A ring is needed between a flour shaker's open bowl and its two screw-on covers. Datum: the bowl's rim, z up.

- Bowl: polystyrene, 82 mm outside, 77.6 mm bore, narrowing 1.5 degrees a side downward. The ring is cemented here, and no cement may reach the flour.
- Outer cover: seats at z = 2 on a face from 81 to 87 mm in diameter. It has three 60 degree lugs, 78.4 mm across their crests, with middles at z = 5.1. It should start on straight.
- Inner lid: its flat deck seals at z = 24.5. It has three 60 degree lugs, 65.8 mm across their crests, middles at z = 17.9. Its skirt, 68 to 72 mm in diameter, reaches down to z = 15.
- All lugs: right hand, 12 mm lead, 0.8 mm crests, 45 degree flanks, 1 mm deep.
- A 55 mm scoop must pass.
- Twist 1 N m; flour pushes the lid up with 5 N.
- Shaken upside down, it must let the flour out; food contact.
- 100,000 a year.

Both threads are on the outside, so two tool splits can form them, while one core forms the bore. That suits an injection moulding in polystyrene, which bonds to the bowl with solvent cement.

A spigot 6 mm long centres the ring in the bowl with 0.1 mm for cement. This gap is open to the flour at its lower end, so a thin bead goes on the bowl's rim only, of cement thickened with dissolved polystyrene, as a watery one would creep right down the gap: what the flange squeezes inward has 6 mm of gap to fill first. The spigot thins to 1 mm at its end so that little flour catches there. The flange, 85 x 2 mm, sits on the bowl's rim and is the outer cover's stop.

Each thread has three starts, 104 degrees long and 1 mm high, which overlap the lugs by 0.8 mm. The lower one is on a 78 mm diameter that runs on plain above it to guide the cover. The upper one is on a mouth 65.4 mm outside and 61.8 mm in the bore, wide enough for the scoop. Between them a 15 degree shoulder stays about 0.7 mm below the lid's skirt, so the lid seals on the rim first.

The part in build123d (millimetres):

```python
"""Neck: the ring between bowl and covers. A piece of its own, so that the bowl's core can be as wide as its rim. Origin: middle of the flange's underside, which is level with the bowl's rim.

Below, the head is the bowl, the hat with its crown is the outer cover, and a cap is either cover.
"""

from math import cos, radians, sin, tan
from build123d import *

WALL = 1.8
DRAFT = 1
BORE_DRAFT = 0.7
ROOT_R = 0.6  # in inside corners
LEAD_IN = 0.4
BOND = 0.1  # gap on each side for the cement
CROWN_D = 84.2
HEAD_D = 82
CHEEK_SLOPE = 1.5
HEAD_WALL = 2.2  # the bowl's, at its rim
STARTS = 3
PITCH = 4
LEAD = STARTS * PITCH
THREAD_DEPTH = 1  # as much as lets the covers' lugs strip off their cores
THREAD_PLAY = 0.2  # radial
THREAD_CREST_W = 0.8
THREAD_CREST_R = 0.4
THREAD_FLANK = 45  # centres the cap as it tightens, and is the ramp on which its lugs strip off their core
NECK_THREAD_ANGLE = 104  # each start, at its full height
RUN_OUT = 6  # degrees in which each end of a thread sinks to a point
SPIGOT_L = 6
SPIGOT_END_T = 1  # it thins toward its end, so that flour slides past
FLANGE_D = 85  # the hat seats on it
FLANGE_T = 2
NECK_H = 13  # plain above its thread, to guide the hat on straight
NECK_SLOPE = 15  # from the neck in to the mouth
MOUTH_D = 65.4
MOUTH_H = 24.5
HAT_THREAD_Z = 6.7  # middle of each start, above the head's rim
LID_THREAD_Z = -5  # the same, from the mouth's rim
NECK_D = CROWN_D - 2 * (WALL + HAT_THREAD_Z * tan(radians(DRAFT)) + THREAD_PLAY + THREAD_DEPTH)


def lean(length, angle=DRAFT):
    """How far a face at this angle runs out over this length."""
    return length * tan(radians(angle))


def polar(radius, angle):
    return radius * cos(radians(angle)), radius * sin(radians(angle))


def thread_ridge(crest_r, angle, way):
    """One start, so many degrees long between its run-outs, with its middle on +X at z = 0. way: 1 on a neck, -1 in a cap."""
    crest, depth = THREAD_CREST_W / 2, THREAD_DEPTH + THREAD_PLAY
    root, root_r = crest + lean(depth, THREAD_FLANK), crest_r - way * depth
    with BuildPart() as ridge:
        with BuildLine() as path:
            Helix(LEAD, LEAD * angle / 360, crest_r)
        with BuildSketch(Plane.XZ) as section:
            Polygon((root_r, -root), (crest_r, -crest), (crest_r, crest), (root_r, root), align=None)
            fillet(section.vertices().filter_by(lambda v: abs(v.X - crest_r) < 0.01), THREAD_CREST_R)
        sweep(path=path.line, is_frenet=True)
        for end, tip in zip(ridge.faces().filter_by(GeomType.PLANE).sort_by(Axis.Z), (-RUN_OUT, angle + RUN_OUT)):
            loft([end, Vertex(*polar(root_r, tip), LEAD * tip / 360)], ruled=True)
    return ridge.part.moved(Location((0, 0, -LEAD * angle / 720), -angle / 2))


def neck_thread(neck_d):
    """All starts on a neck of this diameter, with their middles at z = 0."""
    ridge = thread_ridge(neck_d / 2 + THREAD_DEPTH, NECK_THREAD_ANGLE, 1)
    return [place * ridge for place in PolarLocations(0, STARTS)]


neck_r, mouth_r, spigot_r = NECK_D / 2, MOUTH_D / 2, HEAD_D / 2 - HEAD_WALL - BOND
end_r, step_z, inside = spigot_r - lean(SPIGOT_L, CHEEK_SLOPE), NECK_H + lean(neck_r - mouth_r, NECK_SLOPE), lean(WALL, 45 - NECK_SLOPE / 2)
shoulder, throat = (neck_r, NECK_H), (mouth_r - WALL + lean(MOUTH_H - step_z, BORE_DRAFT), step_z - inside)
under_shoulder, root = (neck_r - WALL, NECK_H - inside), (mouth_r, step_z)
hat_thread, lid_thread = neck_thread(NECK_D), neck_thread(MOUTH_D)
with BuildPart() as neck:
    # Up the outside from the spigot's end to the mouth's rim, and down the bore
    with BuildSketch(Plane.XZ) as wall:
        Polygon((end_r - SPIGOT_END_T, -SPIGOT_L), (end_r, -SPIGOT_L), (spigot_r, 0), (FLANGE_D / 2, 0), (FLANGE_D / 2, FLANGE_T), (neck_r, FLANGE_T),
                shoulder, root, (mouth_r, MOUTH_H), (mouth_r - WALL, MOUTH_H), throat, under_shoulder, (neck_r - WALL + lean(NECK_H, BORE_DRAFT), 0), align=None)
        fillet([wall.vertices().sort_by_distance(corner)[0] for corner in (shoulder, throat)], 2 * ROOT_R)
        fillet([wall.vertices().sort_by_distance(corner)[0] for corner in (under_shoulder, root, (neck_r, FLANGE_T), (FLANGE_D / 2, FLANGE_T))], ROOT_R)
        chamfer(wall.vertices().sort_by_distance((mouth_r, MOUTH_H))[0], LEAD_IN)
    revolve(axis=Axis.Z)
    with Locations((0, 0, HAT_THREAD_Z)):
        add(hat_thread)
    with Locations((0, 0, MOUTH_H + LID_THREAD_Z)):
        add(lid_thread)

result = neck.part
```
